Between a fuse switch's handle and its spring crank sits this pinion. Origin where the handle axis (y, forwards) meets the drive axis (x, right); mm; angles anticlockwise from x, seen from the front, in OFF.
- Crank: three mitre teeth, 10 to the circle, module 2, 25°, apex at the origin. Turn it 90° clockwise to ON; 32° the other way (Test), leave mesh.
- Driver: 12 mm round, y 17.7 to 33, with opposite dogs, radius 9, 3° to 42°, up to y 28.5. Free play 23° clockwise, 13° back. Up to 21 Nm. Behind it, on the handle axis, stands a screw head, 5.5 round, y 14.7 to 17.7.
- Bearing: bore 22.4 narrowing to 22.2, y 18.2 to 28.7, behind it a 0.5 washer; then a slot to y 33, radius 6.2 to 11.1, 9° to 168°, whose far end stops Test.
- Move a bar (y 34 to 38, upright 4.4 slot) 11.7 to the right for ON.
- Fill a spring's legs, 4.2 apart, up to y 49.
- In Test, bar a hub's ear: flat at y 12.25, x −14.3 to −8.7, swinging out to 15.3. Clear the rest of that hub, which is round the x axis, 25 across from x −7.5 to −11.3 and 29 from there to −14.3, and the crank's own hub, 14.2 across.
- 20,000 a year.

At 21 Nm and a mean pitch radius of 10.5 mm the teeth see 2 kN, so the pinion is hardened 42CrMo4. Moulding it in metal powder gives teeth, dog pockets, cam and stop in one shot; milling would need several settings.

Three teeth at 36° cover the 90° stroke and run out of mesh on the way to Test. A 1.5 mm flange behind the journal backs them and passes their thrust to the washer.

The journal is hollow for the driver. Its two pockets span 76° around 38° dogs, which leaves the 23° and 13° of play after draft.

The cam pin is 4.2 mm thick at 8.6 mm radius and starts at 119°: 8.6 × (cos 29° − cos 119°) = 11.7 mm of bar travel. Its foot, 34° wide, runs in the slot and meets the Test stop.

A pad ends at y 12.4, 0.15 mm from the ear's flat, so the ear can't swing past it in Test. The third tooth is cut back to the same plane to clear the hub.

The model, in FreeCAD:

```python
"""Pinion."""

import FreeCAD as App
import Part
from FreeCAD import Vector
from math import acos, asin, atan, cos, degrees, pi, radians, sin, tan

FRONT = App.Placement(Vector(0, 0, 0), App.Rotation(Vector(1, 0, 0), 90))  # turns +z to the front, -y
DRAFT = 0.5
CAST_DRAFT = 1
LOST_CLOSING = 23  # between handle and pinion, so that the springs throw the contacts ahead of the hand
LOST_OPENING = 13  # less, so that welded contacts keep a forced handle out of OFF
JOURNAL_R = 11
DRIVER_R = 6
NOSE_REAR = 17.7
NOSE_FLOOR = 28.7
NOSE_FRONT = 33
MODULE, TEETH, PRESSURE_ANGLE, BACKLASH = 2, 10, 25, 0.2
SECTOR_TEETH, FIRST_TOOTH = 3, 30  # the pinion's first tooth stands so far before the mesh in OFF
TOE = 7.5
GEAR_R = 13.4
PINION_BACK = 16.1
DRIVER_DOG = 40
DRIVER_DOG_END = 2.5
DRIVER_DOG_R = 9
PAD_FACE = 12.4
PAD_R = 13.5
PAD = (100, 113)
CAM_R, CAM_PIN, CAM_OFF, CAM_FOOT = 8.6, 4.2, 119, 17
CAM_X, CAM_Z = CAM_R * cos(radians(CAM_OFF)), CAM_R * sin(radians(CAM_OFF))
BAR_FRONT = 38
COILS = 7
COIL_PITCH = 1.35
COIL_REAR = BAR_FRONT + 0.9
COIL_FRONT = COIL_REAR + COILS * COIL_PITCH
CAM_TIP = COIL_FRONT + 1


def prism(r, start, end, draft=DRAFT, x=0, y=0):
    """Extrudes a circle from start to end; it narrows on the way by the draft."""
    height = abs(end - start)
    way = Vector(0, 0, 1 if end > start else -1)
    return Part.makeCone(r, r - height * tan(radians(draft)), height, Vector(x, y, start), way)


def polar(r, angle, z=0):
    return Vector(r * cos(radians(angle)), r * sin(radians(angle)), z)


def sector(r, first, last, start, end, draft=DRAFT):
    """Extrudes a sector from start to end; it narrows on the way by the draft."""
    middle = (first + last) / 2
    corners = [Vector(0, 0, start)] + [polar(3 * r, angle, start) for angle in (first, middle, last)]
    wedge = Part.Face(Part.makePolygon(corners + corners[:1]))
    # the slant moves both flanks inwards by the draft
    inset = abs(end - start) * tan(radians(draft))
    slant = polar(inset / sin(radians((last - first) / 2)), middle, end - start)
    return prism(r, start, end, draft).common(wedge.extrude(slant))


def bevel_sector(heel, first):
    """Mitre gear teeth, spherical involutes, whose cone has its apex at the origin."""
    pitch, module = pi / 4, 2 * sin(pi / 4) / TEETH
    base, tip, root = asin(sin(pitch) * cos(radians(PRESSURE_ANGLE))), pitch + atan(module), pitch - atan(1.25 * module)

    def involute(cone):
        return acos(cos(cone) / cos(base)) / sin(base) - acos(tan(base) / tan(cone))

    def half(cone):
        flare = 0.4 if cone < base else 0  # gives the root its draft
        return degrees((pi / 2 - BACKLASH / MODULE / 2) / TEETH + involute(pitch) - involute(max(cone, base))) + flare

    sections = []
    for at in (TOE, heel):
        axis = Vector(0, 0, at)
        edges, last = [], axis
        for n in range(SECTOR_TEETH):
            for side, cones in ((-1, (root, pitch, tip)), (1, (tip, pitch, root))):
                flank = [polar(at * tan(cone), first + n * 360 / TEETH + side * half(cone), at) for cone in cones]
                curve = Part.BSplineCurve()
                curve.interpolate(flank)
                edges += [Part.LineSegment(last, flank[0]).toShape(), curve.toShape()]
                last = flank[-1]
        edges.append(Part.LineSegment(last, axis).toShape())
        sections.append(Part.Wire(edges))
    teeth = Part.makeLoft(sections, True, True)
    return teeth.common(prism(GEAR_R, heel + 1, TOE - 1, CAST_DRAFT))


last_gap = FIRST_TOOTH + (SECTOR_TEETH - 1.5) * 360 / TEETH
part = bevel_sector(PINION_BACK, FIRST_TOOTH)
# the last tooth, which the hand never loads, clears the hub in Test
part = part.cut(sector(GEAR_R + 1, last_gap, 180, TOE - 1, PAD_FACE, CAST_DRAFT))

flange = Part.makeCylinder(GEAR_R + 0.2, NOSE_REAR - 0.1 - PINION_BACK, Vector(0, 0, PINION_BACK))
part = part.fuse(flange)

pad = sector(PAD_R, PAD[0], PAD[1], PINION_BACK, PAD_FACE, CAST_DRAFT)
pad = pad.cut(prism(PAD_R - 4, PINION_BACK, PAD_FACE, -CAST_DRAFT))
part = part.fuse(pad).removeSplitter()

journal = prism(JOURNAL_R + 0.1, NOSE_REAR - 0.1, NOSE_FLOOR - 0.2, 0.7)
part = part.fuse(journal)

foot = sector(JOURNAL_R - 0.15, CAM_OFF - CAM_FOOT, CAM_OFF + CAM_FOOT, NOSE_FLOOR - 0.2, NOSE_FRONT)
foot = foot.cut(prism(DRIVER_R + 0.35, NOSE_FLOOR - 0.2, NOSE_FRONT, -DRAFT))
part = part.fuse(foot)

cam_pin = prism(CAM_PIN / 2, NOSE_FRONT, CAM_TIP, x=CAM_X, y=CAM_Z)
part = part.fuse(cam_pin).removeSplitter()

socket = prism(DRIVER_R + 0.2, NOSE_FLOOR, NOSE_REAR - 0.1)
for turn in (0, 180):
    socket = socket.fuse(sector(
        DRIVER_DOG_R + 0.55,
        turn + DRIVER_DOG_END - LOST_CLOSING,
        turn + DRIVER_DOG_END + DRIVER_DOG + LOST_OPENING,
        NOSE_FLOOR,
        NOSE_REAR - 0.1,
    ))
part = part.cut(socket.removeSplitter())
part = part.cut(prism(3.7, TOE - 1, NOSE_REAR, 2))

result = part.removeSplitter().transformed(FRONT.toMatrix())
Part.show(result)
```
